A drone's battery folds its series string into two rows of cells. At the front, this link carries the current across from one row to the other.

- It joins four cell ends at the corners of a 19.7 mm square: two of one row in parallel, to two of the other.
- The current is 60 A lasting, 110 A for 10 s.
- The links are laser-welded to the cells' flat ends.
- Two of the four ends are positive. On each, a 0.3 mm card ring with a 10 mm hole lies round the cap and keeps the link off the can's rim, which is negative: touching it would short the cell.
- Its recess is 32.4 mm square and 2 mm deep.
- A 1.2 mm balance wire must pass through the middle of the four cells, where the plastic holder has a 5 mm hole.
- Need: 4,000 a year.

Two separate strips across the rows would carry the current, but each cell would then be tied to its partner at one end only. One square sheet ties all four ends together and is a single piece to place and weld.

It is stamped from 0.3 mm copper, 31.7 mm square, which leaves 0.35 mm all round in the recess. A 5 mm hole in the middle lines up with the holder's and lets the balance wire through. That hole also makes the narrowest place between the rows: 26.7 x 0.3 = 8 mm², or 14 A/mm² at 110 A. This is mild for copper over 10 s, so thicker sheet would only add mass.

Each cell has a 7 x 1 mm slit over its middle, with the welds beside it. The corners are rounded to 2 mm.

CAD program (CadQuery, mm):

```python
"""Bridge link."""

import cadquery as cq

CELL_PITCH = 19.7
LINK_T = 0.3
LINK_W = 12
LINK_OVER = 6
LINK_CORNER = 2
LINK_SLIT = (1, 7)
HOLDER_CORE = 5

across = 2
along = 2

result = (
    cq.Workplane("XY")
    .box(
        (across - 1) * CELL_PITCH + LINK_W,
        (along - 1) * CELL_PITCH + 2 * LINK_OVER,
        LINK_T,
        centered=(True, True, False),
    )
    .edges("|Z")
    .fillet(LINK_CORNER)
    .faces(">Z")
    .workplane(origin=(0, 0, LINK_T))
    .hole(HOLDER_CORE)
)

slits = (
    cq.Workplane("XY")
    .rarray(CELL_PITCH, CELL_PITCH, across, along)
    .slot2D(LINK_SLIT[1], LINK_SLIT[0], 90)
    .extrude(LINK_T)
)

result = result.cut(slits)
```
